This plate is the whole frame of a small indoor robot car; everything bolts to it. Datum: on the centreline midway between the axles, x forward, y left.
- Four motor brackets below, on M3 screws at x = ±70 and ±100, y = ±36.5 and ±60.5 mm. Repeat the pattern 12 mm nearer the centreline.
- Controller on M2.5 studs at (38.5, 24.2), (37.2, -24), (-13.6, 19.1) and (-13.6, -8.8). Other boards with square hole patterns of 40 to 70 mm should fit too, centred near x = 14.
- Two flat cables side by side pass through at x = 87 and two at x = -87, with plugs 13.8 x 4.4 mm.
- The wheels' middles are at y = ±103. Their inner faces are at y = ±84 and rise above the plate.
- Payload 60 N at the middle; axles 170 mm apart. Bending leans the wheels, so keep it small.
- Length up to 300 mm, with spare fixing points for add-ons.
- 3,000 a year.

Everything asked for is a hole or an edge in one plane, so I keep the plate flat and laser-cut it. At 3,000 a year a die of this size would not pay. The material is 5052-H32 aluminium, 3 mm thick, tumbled and then anodised black.

At the middle the moment is 60 x 170 / 4 = 2,550 N mm. The worst row of slots leaves 102 mm of the 140 mm waist, so the stress is 17 MPa. That is lengthwise, and does not lean the wheels. Bending across the car does: its moment is 60 x 206 / 4 = 3,090 N mm. Suppose that only the two 40 mm strips over the brackets took it, less the 9 mm cable slots, so 62 mm in all. The stress would be 33 MPa, against a yield point of about 160 MPa. From the centreline to the inner screws the moment averages 2,540 N mm, so each wheel would lean by 2,540 x 36.5 / (70,000 x 140) = 0.0095 rad, about half a degree. Thickness is there for stiffness: 2 mm would bend 3.4 times as far.

The plate is 150 mm wide, which leaves 9 mm to each wheel, and 266 mm long. With one length of coupling that would hold for the outer bracket holes only. On the inner ones these wheels would come to y = ±72, 3 mm inside the plate's edge, and strike it. So I ask the coupling's designer for a second coupling for brackets there, 12 mm longer between motor and wheel. It keeps the wheels' middles at y = ±103 and brings back the 9 mm. The controller's rear studs have their own holes. The front pair stands in two of four diagonal slots, 3.4 mm wide, which also take the square board patterns. A 27 x 9 mm slot at each end passes both cables, plugs included. Edges left sharp by the laser would chafe the cables, so I have the cut plate tumbled before anodising, which rounds them by about 0.2 mm. Straight 3 mm slots and six spare M3 holes serve add-ons.

The model, in build123d:

```python
"""Chassis plate."""

from build123d import *

WHEELBASE = 170
CORNERS = [("front left", 1, 1, "Right", 6), ("front right", 1, -1, "Left", 20), ("rear right", -1, -1, "Right", 35), ("rear left", -1, 1, "Left", 20)]
PLATE_T = 3
PLATE_HALF, WAIST_HALF = 75, 70
TAIL_X, TAIL_CORNER_X, LOBE_X, LOBE_Y, HOLLOW_X = -139, -106, 127, 55, 104
LOBE_R, FLANK_R, HOLLOW_R, STEP_R = 11, 35, 90, 2
WAIST_FROM, WAIST_TO, WAIST_RAMP = -34, 57, 6
M3_CLEAR = 3.4
SECOND_PATTERN = 12  # a second set of bracket holes lies so much further in, and takes couplings so much longer
SPARE_HOLES = [(116, 52), (113, 69), (-122, 44)]
CABLE_SLOT_X, CABLE_SLOT = 87, (27, 9)  # tumbling before anodising rounds the edges by about 0.2
SLOT_W = 3
CROSS_SLOTS = [(-2, 57, 12), (28, 57, 12), (53, 57, 12), (-20, 17, 9)]  # x, y, length
LONG_SLOTS = [(13, 34, 34), (13, 44, 42)]
STAR_X, STAR_FROM, STAR_TO = 13.75, 24, 54  # four diagonal slots take controller boards
BRACKET_T = 2
FOOT_HOLES, FOOT_FIRST = (30, 24), 12.5
FACE_Y = PLATE_HALF - BRACKET_T
UNO_X = 52.5
UNO_HOLES = [(-14, 24.2), (-15.3, -24), (-66.1, 19.1), (-66.1, -8.8)]
PITCH = 2.54


def outline(points, plane=Plane.XY):
    """A polygon; a third number rounds that corner."""
    with BuildSketch() as shape:
        with BuildLine():
            Polyline(*[p[:2] for p in points], close=True)
        make_face()
        for x, y, r in (p for p in points if len(p) == 3):
            fillet(shape.vertices().sort_by_distance((x, y, 0))[0], r)
    return plane * shape.sketch


def row(ways, pitch=PITCH):
    return [(k - (ways - 1) / 2) * pitch for k in range(ways)]


def both_sides(points):
    return [(x, side * y, *rest) for x, y, *rest in points for side in (1, -1)]


def bracket_holes(shift=0):
    return [(sx * WHEELBASE / 2 + dx, sy * (FACE_Y - FOOT_FIRST - dy - shift))
            for _, sx, sy, _, _ in CORNERS for dx in row(2, FOOT_HOLES[0]) for dy in (0, FOOT_HOLES[1])]


side = [(TAIL_CORNER_X, PLATE_HALF), (WAIST_FROM - WAIST_RAMP, PLATE_HALF, STEP_R), (WAIST_FROM, WAIST_HALF, STEP_R), (WAIST_TO, WAIST_HALF, STEP_R),
        (WAIST_TO + WAIST_RAMP, PLATE_HALF, STEP_R), (LOBE_X, PLATE_HALF, LOBE_R), (LOBE_X, LOBE_Y, FLANK_R)]
with BuildPart() as plate:
    with BuildSketch() as flat:
        with BuildLine():
            tail = ThreePointArc((TAIL_CORNER_X, PLATE_HALF), (TAIL_X, 0), (TAIL_CORNER_X, -PLATE_HALF))
            Line(tail @ 1, tail @ 0)
        make_face()
        add(outline([(x, -y, *r) for x, y, *r in side] + [(HOLLOW_X, 0, HOLLOW_R)] + side[::-1]))
        fillet([v for v in flat.vertices() if abs(v.X - TAIL_CORNER_X) < 0.01], 2 * STEP_R)
        standoffs = [(UNO_X + x, y) for x, y in UNO_HOLES[2:]]  # the front pair stands in the diagonal slots
        with Locations(*bracket_holes(), *bracket_holes(SECOND_PATTERN), *both_sides(SPARE_HOLES), *standoffs):
            Circle(M3_CLEAR / 2, mode=Mode.SUBTRACT)
        with Locations((CABLE_SLOT_X, 0), (-CABLE_SLOT_X, 0)):
            SlotOverall(*CABLE_SLOT, rotation=90, mode=Mode.SUBTRACT)
        for slots, turn in ((CROSS_SLOTS, 90), (LONG_SLOTS, 0)):
            for x, y, length in both_sides(slots):
                with Locations((x, y)):
                    SlotOverall(length, SLOT_W, rotation=turn, mode=Mode.SUBTRACT)
        with Locations((STAR_X, 0)), PolarLocations((STAR_FROM + STAR_TO) / 2, 4, 45):
            SlotOverall(STAR_TO - STAR_FROM, M3_CLEAR, mode=Mode.SUBTRACT)
    extrude(amount=PLATE_T)

result = plate.part
```
